We need the fixed front half of a robot joint drive, 80 a year. Depths run back from its mounting face, where a link is held by six M4 screws on a 64 mm circle.

It locates:
- the output bearing's outer ring, 56 mm, at 1.5 to 9.5 deep, and ahead of it in the same seat a 56 mm presser ring, through which the link clamps the bearing;
- a ring gear, 52 mm outside, from 9.5 to 20, with three round 6 mm lugs on a 24 mm radius that reach 16 deep;
- a stator of 56 mm bore, at 16.5 to 26.5, with coil ends from 14.6 deep;
- a barrel of 88 mm bore and 92 mm outside, whose rim stands at 8.5, with eight radial M2 screws at 11.8;
- a lead duct 9.4 mm wide at 43.3 mm radius.

The planet carrier needs a 50 mm bore behind the gear. The ring gear reacts 30 Nm and the stator 3.7 Nm. Stay within 92 mm diameter. Dry, indoor use.

Bearing, ring gear and stator must share one axis, so I turn the housing from 6061 tube and cut the bearing and gear seats in one chucking. The bearing seat is 55.98 mm, a light press.

A neck carries the gear inside and the stator outside. Its wall is 1.96 mm between the two seats, and it thickens to 3 mm behind the gear.

Glue alone shouldn't hold 30 Nm, so three round pockets take the gear's lugs. Each lug enters the wall by about 1 mm: 30 / 0.0265 / 3 = 377 N, or some 60 MPa over its 6.4 mm length.

A ring-shaped hollow, 8.4 mm deep, gives the coil ends and leads room and takes out weight. It leaves 6.1 mm of thread for the M4 screws. Eight bosses stand in it where the radial M2 screws need metal, since the wall between them is only 1.4 mm. A notch in the rim takes the duct.

The part in build123d (millimetres):

```python
"""Motor housing."""

from math import cos, hypot, radians, sin
from build123d import *

LEAD = 0.3                                          # lead-in chamfer
FACE_D = 72
MOUNT_PCD = 64
RIM_D, RIM_FRONT = 91.5, -4.2                       # the bright rim ahead of the barrel
ROLLER_OD = 56
ROLLER_BACK = -9.5
RING_OD = 52
GEAR_BACK = -20
GEAR_ROOM = 50
RING_LUG_D, RING_LUG_R, RING_LUG_BACK = 6, 24, -16  # three round keys on the ring gear
STATOR_ID = 56
STACK_FRONT = -16.5
STACK_BACK = -26.5
PIN_GRIP = 0.02
BARREL_ID = 88
BARREL_FRONT = -8.5
HOUSING_BACK = -14.5
COIL_ROOM, RIM_BOSS = (29.7, 42.6, 8.4), 3.2        # inner and outer radius, depth; the bosses of the rim screws and of the duct stand in it
DUCT_R = 43.3
DUCT_W = 9.4
RADIAL_Z = -11.8
RIM_SCREWS = 8


def polar(radius, angle, centre=(0, 0)):
    return (centre[0] + radius * cos(radians(angle)), centre[1] + radius * sin(radians(angle)))


def ring_of(radius, count, start=0, centre=(0, 0)):
    return [polar(radius, start + 360 * k / count, centre) for k in range(count)]


RING_LUGS = ring_of(RING_LUG_R, 3, 90)
MOUNT_SCREWS = ring_of(MOUNT_PCD / 2, 6)
HIGH = (Align.CENTER, Align.CENTER, Align.MAX)


def chamfered(profile):
    """Corner points (r, z) of a turned profile; a third number breaks that corner."""
    points = []
    for k, corner in enumerate(profile):
        here = Vector(corner[:2])
        sides = [Vector(profile[(k + step) % len(profile)][:2]) for step in (-1, 1)]
        points += [here + (side - here).normalized() * corner[2] for side in sides] if len(corner) > 2 else [here]
    return [(p.X, p.Y) for p in points]


def half_section(profile):
    with BuildSketch(Plane.XZ) as section:
        Polygon(*chamfered(profile), align=None)
    return section.sketch


def drill(face, points, d, depth, mouth=0):
    """Holes into a face (a plane whose z points out of the piece, or the height of a top face), with a 90 degree mouth."""
    with Locations(face if isinstance(face, Plane) else Plane.XY.offset(face)), Locations(*points):
        Cylinder(d / 2, depth, align=HIGH, mode=Mode.SUBTRACT)
        if mouth:
            Cone(d / 2, mouth / 2, (mouth - d) / 2, align=HIGH, mode=Mode.SUBTRACT)


def radial(radius, angle, z):
    return Plane((*polar(radius, angle), z), x_dir=(0, 0, 1), z_dir=(*polar(1, angle), 0))


ROLLER_SEAT = ROLLER_OD - PIN_GRIP
HOUSING_PROFILE = [(ROLLER_SEAT / 2, 0, LEAD), (FACE_D / 2, 0, LEAD), (FACE_D / 2, -2.5), (38.5, RIM_FRONT), (RIM_D / 2, RIM_FRONT, 0.6), (RIM_D / 2, BARREL_FRONT),
                   (BARREL_ID / 2 - 0.04, BARREL_FRONT), (BARREL_ID / 2 - 0.04, HOUSING_BACK, LEAD), (COIL_ROOM[0], HOUSING_BACK), (COIL_ROOM[0], STACK_FRONT), (STATOR_ID / 2 - 0.02, STACK_FRONT),
                   (STATOR_ID / 2 - 0.02, STACK_BACK, LEAD), (GEAR_ROOM / 2, STACK_BACK, LEAD), (GEAR_ROOM / 2, GEAR_BACK), (RING_OD / 2 + 0.02, GEAR_BACK), (RING_OD / 2 + 0.02, ROLLER_BACK, LEAD), (ROLLER_SEAT / 2, ROLLER_BACK)]
RIM_ANGLES = [360 * (k + 0.5) / RIM_SCREWS for k in range(RIM_SCREWS)]


def coil_room():
    inner, outer, _ = COIL_ROOM
    with BuildSketch() as room:
        Circle(outer)
        with PolarLocations(BARREL_ID / 2, RIM_SCREWS, RIM_ANGLES[0]):
            Circle(RIM_BOSS, mode=Mode.SUBTRACT)
        with Locations((DUCT_R, 0)):
            SlotCenterToCenter(DUCT_W + 1, 2 * RIM_BOSS, rotation=90, mode=Mode.SUBTRACT)
        fillet(room.vertices().filter_by(lambda v: abs(v.Y) > 0.01 and hypot(v.X, v.Y) > outer - 0.01), 4.5)
        Circle(inner, mode=Mode.SUBTRACT)
    return room.sketch


def duct_notch():
    with BuildSketch() as notch:
        with Locations((DUCT_R, 0)):
            RectangleRounded(12, DUCT_W + 0.1, 2.6)
    return notch.sketch


with BuildPart() as housing:
    revolve(half_section(HOUSING_PROFILE), Axis.Z)
    extrude(Pos(0, 0, HOUSING_BACK) * coil_room(), amount=COIL_ROOM[2], mode=Mode.SUBTRACT)    # room for the coil ends
    extrude(Pos(0, 0, HOUSING_BACK) * duct_notch(), amount=BARREL_FRONT - HOUSING_BACK, mode=Mode.SUBTRACT)
    drill(ROLLER_BACK, RING_LUGS, RING_LUG_D + 0.06, ROLLER_BACK - RING_LUG_BACK + 0.3)
    drill(0, MOUNT_SCREWS, 4, 8)
    for angle in RIM_ANGLES:
        drill(radial(BARREL_ID / 2, angle, RADIAL_Z), [(0, 0)], 2, 4)

result = housing.part
```
